A robot's soldering iron floats up a few millimetres when its tip lands on a board. This plate carries the iron on two small rail blocks, and its weight adds to the force on the board.

Datum: midway between the blocks, on their front faces.

- Blocks: centres 33.5 mm either side; each has four M3 threads, 3 mm deep, on 15 mm across and 10 mm along.
- Iron holder: flat against the plate's front, drawn on by two M3 screws from behind, 6.5 mm above and below the datum.
- A 3 mm guide pin hangs from above, 24 mm left and 4 mm forward. Its end, at height 16 mm, must be gripped.
- A spring, 5 mm across, surrounds the pin and needs a seat at height 22.5 mm. It presses with 0.2 N at rest and 1.2 N at full float.
- The part above begins at 37.5 mm; the float is 4.5 mm.
- 400 a year, used near a hot iron.

Low weight matters more than strength here, because the loads are a few newtons. The plate is 90 x 29 x 6 mm in 6061-T6, about 43 g with its lug.

Six millimetres suit the blocks' screws. A counterbore 2.5 mm deep leaves 3.5 mm under the head, and an M3 x 6 then enters the block by 2.5 mm without reaching the bottom of its thread.

The guide pin needs more depth than the plate has, so a lug 16 mm wide and 12 mm deep rises 8 mm above the top edge. The pin stands in a 3.1 mm hole, 7 mm deep, and an M3 set screw from the front grips it. The lug's top, at 22.5 mm, is the spring's seat. It stays 15 mm below the part above, well clear of the 4.5 mm float.

The plate is milled from both sides, and the lug is drilled in a jig.

The model, in build123d:

```python
"""Cross plate. The origin is the iron's tip, with x to the right, y to the rear and z up; the brief's datum lies at (0, 22, 111.5)."""

import math
from build123d import *

RIGHT = (1, 0, 0)
BACK = (0, 1, 0)
DOWN = (0, 0, -1)
SIDES = (-1, 1)
PITCH = {2.5: 0.45, 3: 0.5, 4: 0.7, 5: 0.8, 6: 1, 8: 1.25}
TAP_DRILL = {2.5: 2.05, 3: 2.5, 4: 3.3, 5: 4.2, 6: 5, 8: 6.8}
CLEAR = {2.5: 2.9, 3: 3.4, 4: 4.5, 5: 5.5, 6: 6.6, 8: 9}
COUNTERBORE = {3: 6.2, 4: 7.8, 5: 9.5, 6: 10.5, 8: 14.5}
RAIL_9 = (50, 9, 6.5, 20, 3, 3.5, 10, 2, 20, 28.9, 18.9, 10, 15, 3)
MOUNT_FACE = 32
IRON_GAUGE, IRON_BLOCK_Z = 67, 111.5
CROSS_PLATE, CROSS_LUG = (90, 29, 6), ((-33, -17), 134, 12)
CROSS_FACE = MOUNT_FACE - RAIL_9[6] - CROSS_PLATE[2]
GUIDE_AT = (-24, 18)
GUIDE_D = 3
HOLDER_SCREWS = (105, 118)
CUT = Mode.SUBTRACT


def at_y(y):
    """Sketch plane with x across and z up; it extrudes toward -y."""
    return Plane.XZ.offset(-y)


def facing(point, way, across=None):
    """A place whose z points that way."""
    return Location(Plane(point, across or (BACK if abs(way[0]) > 0.9 else RIGHT), way) if across or not (way[0] and way[1]) else Plane(point, z_dir=way))


def grid(a, b, about=(0, 0)):
    return [(about[0] + i * a / 2, about[1] + k * b / 2) for i in SIDES for k in SIDES]


def on_y(y, points):
    return [(x, y, z) for x, z in points]


class Outline(BaseSketchObject):
    """A polygon through (x, y); a third number rounds that corner."""

    def __init__(self, points, mode=Mode.ADD):
        corners, edges = [], []
        for before, here, after in zip(points[-1:] + points[:-1], points, points[1:] + points[:1]):
            p = Vector(*here[:2])
            if len(here) < 3 or not here[2]:
                corners.append([p])
                continue
            a, b = (Vector(*before[:2]) - p).normalized(), (Vector(*after[:2]) - p).normalized()
            half = math.radians(a.get_angle(b)) / 2
            corners.append([p + a * (here[2] / math.tan(half)), p + (a + b).normalized() * (here[2] / math.sin(half) - here[2]), p + b * (here[2] / math.tan(half))])
        for corner, following in zip(corners, corners[1:] + corners[:1]):
            if len(corner) == 3:
                edges.append(Edge.make_three_point_arc(*corner))
            if (corner[-1] - following[0]).length > 1e-6:
                edges.append(Edge.make_line(corner[-1], following[0]))
        face = Face(Wire(edges))
        super().__init__(face if face.normal_at().Z > 0 else -face, 0, None, mode)


def block(xs, ys, zs, mode=Mode.ADD):
    with Locations((sum(xs) / 2, sum(ys) / 2, sum(zs) / 2)):
        Box(abs(xs[1] - xs[0]), abs(ys[1] - ys[0]), abs(zs[1] - zs[0]), mode=mode)


def pegs(points, way, d, length, mode=Mode.ADD):
    with Locations(*[facing(p, way) for p in points]):
        Cylinder(d / 2, length, align=(Align.CENTER, Align.CENTER, Align.MIN), mode=mode)


def holes(points, way, d, depth):
    pegs(points, way, d, depth, CUT)


def tapped(points, way, m, depth, blind=False):
    """Threads at their major diameter; a blind one is drilled three pitches deeper."""
    holes(points, way, m, depth)
    if blind:
        holes(points, way, TAP_DRILL[m], depth + 3 * PITCH[m])


def counterbored(points, way, m, depth, sink):
    holes(points, way, CLEAR[m], depth)
    holes(points, way, COUNTERBORE[m], sink)


IRON_BLOCK_SCREWS = [p for s in SIDES for p in grid(RAIL_9[12], RAIL_9[11], (s * IRON_GAUGE / 2, IRON_BLOCK_Z))]
CROSS_REAR = CROSS_FACE + CROSS_PLATE[2]
CROSS_TOP = IRON_BLOCK_Z + CROSS_PLATE[1] / 2

(lug_x, lug_top, lug_d), half, low = CROSS_LUG, CROSS_PLATE[0] / 2, CROSS_TOP - CROSS_PLATE[1]
with BuildPart() as plate:
    with BuildSketch(at_y(CROSS_REAR)):
        Outline([(-half, low, 3), (half, low, 3), (half, CROSS_TOP, 3), (lug_x[1], CROSS_TOP, 2.2), (lug_x[1], lug_top), (lug_x[0], lug_top), (lug_x[0], CROSS_TOP, 2.2), (-half, CROSS_TOP, 3)])
    extrude(amount=CROSS_PLATE[2])
    block(lug_x, (CROSS_REAR - lug_d, CROSS_REAR), (CROSS_TOP, lug_top))
    counterbored(on_y(CROSS_FACE, IRON_BLOCK_SCREWS), BACK, 3, CROSS_PLATE[2], 2.5)
    holes([(0, CROSS_FACE, z) for z in HOLDER_SCREWS], BACK, CLEAR[3], CROSS_PLATE[2])
    holes([(*GUIDE_AT, lug_top)], DOWN, GUIDE_D + 0.1, lug_top - CROSS_TOP - 1)
    tapped([(GUIDE_AT[0], CROSS_REAR - lug_d, (CROSS_TOP + lug_top) / 2)], BACK, 3, GUIDE_AT[1] - CROSS_REAR + lug_d)

result = plate.part
```
